This visible piece closes the front of a robot's base below its scanner slot and holds two camera windows. 200 a year, indoors, painted white like the shell.

Datum: centre line, front −y, heights above the floor. The shell, 266 mm in radius, is open upward from 183 mm; the opening's ends slope from y = −74 at 183 to y = −56 at 229. The scanner's hood hangs at (0, −208) down to 231 mm and looks out above this piece. A bonded wall stands on it, its front face curved at 358 mm radius about (0, 198).

Two cameras, 80 mm wide, have their fronts centred at (±78, −213), 210 up, looking 38.7° outward. Each needs a bonded pane 95 × 26 mm with round ends, 3 mm thick, close in front. Inside, a deck at 195 to 198 mm reaches (±30, −246) and (±126, −172).

The piece is a wide, shallow hood open below, which suits vacuum forming in ABS: one cheap tool for 200 a year, then a router trims it. The wall is 3 mm.

In plan it has a short nose and two flat facets turned 38.7° outward, square to the cameras. Each facet is 117 mm long between corners, so after the 12 mm corner rounds a flat land remains at both ends of the 95.2 × 26.2 mm window slot. The sides lean 3° to leave the tool, a tilt the cameras can look through. The top edge is rounded to 5 mm.

The top lies at 229 mm, 2 mm under the scanner's hood, and runs 10 mm behind the wall's front face to give it a bonding seat. At the foot, a strip of the forming flange stays on as a ledge out to 265.7 mm radius, which closes the gap between facets and shell. The ends are cut to the opening's slope.

The part in FreeCAD (millimetres):

```python
"""Sensor fascia."""

import math
import FreeCAD as App
import Part
from FreeCAD import Vector

SIDES = (-1, 1)
BOND = 0.2  # glue line
BAY_Z = 183
BAY_FLOOR = 229
BAY_BACK = (-74, -56)  # y of the opening's ends, below and above
FASCIA_WALL, FASCIA_R, FASCIA_DRAFT, LEDGE_R = 3, 264.8, 3, 265.7
FASCIA_CORNERS = [(38, -256), (129, -183), (173, -200.5)]  # nose, end of the window facet, back on the round
FASCIA_WINDOW_Z = 209
SLOT_WALL_Y = -160
SLOT_WALL_R = 358
SLOT_LAP = 10  # the top reaches so far behind the front face of the wall that stands on it
WINDOW_SLOT = (95, 26)
WINDOW_CUT = [size + BOND for size in WINDOW_SLOT]


def unit(angle):
    return Vector(math.cos(math.radians(angle)), math.sin(math.radians(angle)), 0)


def outward(start, end):
    along = (end - start).normalize()
    return Vector(along.y, -along.x, 0)


def line_corner(point, n0, n1, radius):
    """Rounding between two lines with these outward normals; a hollow corner has a negative radius."""
    return point - (n0 + n1) * (radius / (1 + n0.dot(n1))), radius, n0, n1


def round_corner(point, normal, along, centre, radius):
    """Centre of the rounding between a line and the big round, and the normal where it meets the round."""
    start = point - normal * radius
    q = start - centre
    b = q.dot(along)
    middle = start + along * (math.sqrt(b**2 - q.dot(q) + (FASCIA_R - radius) ** 2) - b)
    return middle, (middle - centre).normalize()


def fascia_arcs():
    """All arcs of the plan, counterclockwise: centre, radius, outward normals at start and end."""
    radius = 12
    nose, valley, back = [Vector(x, y, 0) for x, y in FASCIA_CORNERS]
    end = unit(-5) * FASCIA_R
    half_chord = (end - back).Length / 2
    centre = (back + end) * 0.5 - outward(back, end) * math.sqrt(FASCIA_R**2 - half_chord**2)
    front, facet, flank, rear = Vector(0, -1, 0), outward(nose, valley), outward(valley, back), Vector(0, 1, 0)
    c_back, n_back = round_corner(back, flank, (back - valley).normalize(), centre, radius)
    c_rear, n_rear = round_corner(end, rear, Vector(1, 0, 0), centre, radius)
    right = [
        line_corner(nose, front, facet, radius),
        line_corner(valley, facet, flank, -radius),
        (c_back, radius, flank, n_back),
        (centre, FASCIA_R, n_back, n_rear),
        (c_rear, radius, n_rear, rear),
    ]

    def flip(v):
        return Vector(-v.x, v.y, 0)

    left = [(flip(c), r, flip(n1), flip(n0)) for c, r, n0, n1 in reversed(right)]
    return right + left


def fascia_plan(inset, z):
    arcs = []
    for c, r, n0, n1 in fascia_arcs():
        middle = (n0 + n1).normalize()
        arcs.append([c + n * (r - inset) + Vector(0, 0, z) for n in (n0, middle, n1)])
    edges = []
    for i, points in enumerate(arcs):
        edges.append(Part.Arc(*points).toShape())
        following = arcs[(i + 1) % len(arcs)][0]
        if (following - points[2]).Length > 1e-5:
            edges.append(Part.LineSegment(points[2], following).toShape())
    return Part.Wire(edges)


def fascia_body(inset):
    """The sensor fascia's outer form, or the room inside it."""
    bottom, top = BAY_Z + BOND, BAY_FLOOR - inset
    lean = (top - bottom) * math.tan(math.radians(FASCIA_DRAFT))
    body = Part.makeLoft([fascia_plan(inset, bottom), fascia_plan(inset + lean, top)], True, True)
    rim = [e for e in body.Edges if e.CenterOfMass.z > top - 0.01]
    return body.makeFillet(5 - inset, rim)


def window(side):
    (x0, y0), (x1, y1) = FASCIA_CORNERS[:2]
    along = Vector(x1 - x0, side * (y1 - y0), 0).normalize()
    out, lean = Vector(along.y, -along.x, 0), math.tan(math.radians(FASCIA_DRAFT))
    middle = Vector(side * (x0 + x1) / 2, (y0 + y1) / 2, FASCIA_WINDOW_Z) - out * (lean * (FASCIA_WINDOW_Z - BAY_Z - BOND))
    normal = (out + Vector(0, 0, lean)).normalize()
    length, height = WINDOW_CUT
    start = middle - normal * 6
    a, e = along * ((length - height) / 2), along * (length / 2)
    u = normal.cross(along) * (height / 2)
    slot = Part.Wire([
        Part.LineSegment(start - a - u, start + a - u).toShape(),
        Part.Arc(start + a - u, start + e, start + a + u).toShape(),
        Part.LineSegment(start + a + u, start - a + u).toShape(),
        Part.Arc(start - a + u, start - e, start - a - u).toShape(),
    ])
    return Part.Face(slot).extrude(normal * 12)


# all behind the sloping end of the fascia
rise, run = BAY_FLOOR - BAY_Z, BAY_BACK[1] - BAY_BACK[0]
low = Vector(-300, BAY_BACK[0] - 1.4 - run, BAY_Z - rise)
high = Vector(-300, BAY_BACK[1] - 1.4 + run, BAY_FLOOR + rise)
fascia_end = Part.Face(Part.makePolygon([
    low, high, Vector(-300, 300, high.z), Vector(-300, 300, low.z), low,
])).extrude(Vector(600, 0, 0))

ledge = Part.makeCylinder(LEDGE_R, FASCIA_WALL, Vector(0, 0, BAY_Z + BOND))  # the ledge under the facets
fascia = fascia_body(0).fuse(ledge).removeSplitter()
fascia = fascia.cut(fascia_body(FASCIA_WALL))
fascia = fascia.cut(fascia_end)
# all that lies behind the wall's front face by SLOT_LAP or more
fascia = fascia.cut(Part.makeCylinder(SLOT_WALL_R - SLOT_LAP, 300, Vector(0, SLOT_WALL_Y + SLOT_WALL_R, 0)))
for s in SIDES:
    fascia = fascia.cut(window(s))

result = fascia.removeSplitter()
Part.show(result)
```
